- 10,000 a year of the tube that joins a servo motor's two end shields, holds its stator and leads its heat away
- Datum: the front end face; the rear shield's joint is 195 mm behind it
- Both shields: spigots 99.96 mm across, 5 mm long; four M4 screws on a 108 mm circle at 70, 110, 250 and 290°, reaching in up to 10.5 mm; a 3 mm dowel at 180°
- Stator: steel, 100.2 ±0.05 mm across, from 77 to 167 mm; it must keep contact up to 120 °C, and must not turn under 24 N m
- A 4 mm pin at 81 mm and 270° clocks the stator, its tip at radius 47.4 mm
- Resin poured behind the stator, to 184 mm, must keep it from moving rearward
- Four M8 screws with 16 mm washers, on a 130 mm circle at 45°, are reached by a long key from behind
- Width available: 117 mm

One section serves the whole length, so the tube is extruded, sawn and bored. It is 116 mm across. Four grooves of 9 mm radius, 2 mm deep, clear the M8 washers by 1 mm.

The raw bore is 98.4 mm. Boring 118 mm deep from the rear to 100 H7 leaves a 0.8 mm step, and the stator stops against it. Behind the stator a groove 3 mm wide and 0.8 mm deep fills with resin and locks it the other way.

The loosest fit has 0.115 mm of interference, which is what aluminium gains on steel over 100 K. At 120 °C it only just touches, and the pin can then hold the 24 N m, at about 39 MPa in shear. At 200 °C the bore grows by about 0.4 mm, so the housing drops over the tightest stator. If the stator does not give, that pair strains the wall by 0.25%, about 170 MPa. The four grooves leave 6 mm of the 8 mm to carry the same pull, at about 225 MPa. This is above the alloy's yield, so the grip that is left at 120 °C has to be tested.

The wall is 8 mm at the seats, which leaves 2 mm on either side of an M4 thread, below the chamfers.

CAD program (CadQuery, mm):

```python
"""Housing. Origin: the front end; +Z points forward. Stations (names ending in _AT) count from the motor's mounting face, FLANGE_T further forward.

The stator goes in from the rear, along its locking pin, up to the step in the bore."""

import math
import cadquery as cq

FLANGE_T = 9
BOLT_CIRCLE = 130
EDGE_R = 1
LEAD_IN = 0.6
HOUSING_D, HOUSING_L, SEAM = 116, 195, 0.6
RAW_BORE, BORE = 98.4, 100
ANCHOR_AT, ANCHOR_W, ANCHOR_D = -183, 3, 101.6  # a groove behind the stack, which the potting fills
FLUTE_R = 9  # clears an M8 washer
SPIGOT_L = 5
TIE_CIRCLE = 108
TIE_ANGLE = 70
TIE_D = 4
TIE_ANGLES = (TIE_ANGLE, 180 - TIE_ANGLE, 180 + TIE_ANGLE, -TIE_ANGLE)
DOWEL_D = 3
DOWEL_L = 8
LOCK_D = 4
LOCK_L = 10
LOCK_AT = -90
LOCK_ANGLE = -90
STACK_AT = -86
SHIELD_AT = -FLANGE_T - HOUSING_L
TAP_DRILL = {3: 2.5, 4: 3.3, 5: 4.2, 8: 6.8}
TAPPED = {"cover": (3, 5.6), "arm": (3, 7), "socket": (3, 6.5), "brake": (4, 10), "earth": (4, 9), "tie": (TIE_D, 12)}  # thread, its depth
PITCH = {3: 0.5, 4: 0.7, 5: 0.8, 8: 1.25}


def slope(angle):
    return math.tan(math.radians(angle))


def around(radius, angle, z=0):
    return (radius * math.cos(math.radians(angle)), radius * math.sin(math.radians(angle)), z)


def revolved(*corners):
    """A section revolved about Z, through corners (radius, z)."""
    return cq.Workplane("XZ").polyline(corners).close().revolve(360, (0, 0, 0), (0, 1, 0))


def ring(bore, outside, low, high):
    return revolved((bore / 2, low), (outside / 2, low), (outside / 2, high), (bore / 2, high))


def drill_depth(thread, depth):
    """The full diameter of a blind tap drill goes three pitches past the thread."""
    return depth + 3 * PITCH[thread]


def tapped_hole(thread, depth):
    """A blind tapped hole from z = 0 downward, with the point of a 140 degree drill."""
    core, floor = TAP_DRILL[thread] / 2, -drill_depth(thread, depth)
    return revolved((0, 0), (thread / 2, 0), (thread / 2, -depth), (core, -depth), (core, floor), (0, floor - core * slope(20)))


TIE_POINTS = [around(TIE_CIRCLE / 2, angle)[:2] for angle in TIE_ANGLES]
DOWEL_POINT = (-TIE_CIRCLE / 2, 0)


def housing_blank():
    flutes = cq.Workplane("XY").polarArray(BOLT_CIRCLE / 2, 45, 360, 4).circle(FLUTE_R).extrude(-HOUSING_L)
    bore = cq.Workplane("XY").circle(RAW_BORE / 2).extrude(-HOUSING_L)
    return (
        cq.Workplane("XY")
        .circle(HOUSING_D / 2)
        .extrude(-HOUSING_L)
        .cut(flutes)
        .edges("|Z")
        .filter(lambda e: abs(e.Center().y) > 1)
        .fillet(EDGE_R)
        .cut(bore)
    )


STATOR_SEAT_L = STACK_AT - SHIELD_AT
FRONT_SEAT_L = SPIGOT_L + 1
DOWEL_DEPTH = DOWEL_L / 2 + 1
LOCK_MOUTH = around(HOUSING_D / 2, LOCK_ANGLE, LOCK_AT + FLANGE_T)

housing = housing_blank()
for end, way, depth in ((0, -1, FRONT_SEAT_L), (-HOUSING_L, 1, STATOR_SEAT_L)):
    seat = revolved((0, end), (BORE / 2 + LEAD_IN, end), (BORE / 2, end + way * LEAD_IN), (BORE / 2, end + way * depth), (0, end + way * depth))
    dowel = cq.Workplane("XY", origin=(*DOWEL_POINT, end)).circle(DOWEL_D / 2).extrude(way * DOWEL_DEPTH)
    housing = housing.cut(seat).cut(dowel)
    tie = tapped_hole(*TAPPED["tie"])
    if way > 0:
        tie = tie.rotate((0, 0, 0), (1, 0, 0), 180)
    for point in TIE_POINTS:
        housing = housing.cut(tie.translate((*point, end)))

anchor = ring(BORE - 1, ANCHOR_D, ANCHOR_AT + FLANGE_T, ANCHOR_AT + FLANGE_T + ANCHOR_W)
seam = revolved((HOUSING_D / 2 - SEAM, -HOUSING_L), (HOUSING_D / 2 + 1, -HOUSING_L), (HOUSING_D / 2 + 1, SEAM + 1 - HOUSING_L))
lock = (
    cq.Workplane(cq.Plane(origin=LOCK_MOUTH, xDir=(0, 0, 1), normal=around(1, LOCK_ANGLE)))
    .circle(LOCK_D / 2)
    .extrude(-LOCK_L)
)

result = housing.cut(anchor).cut(seam).cut(lock)
```
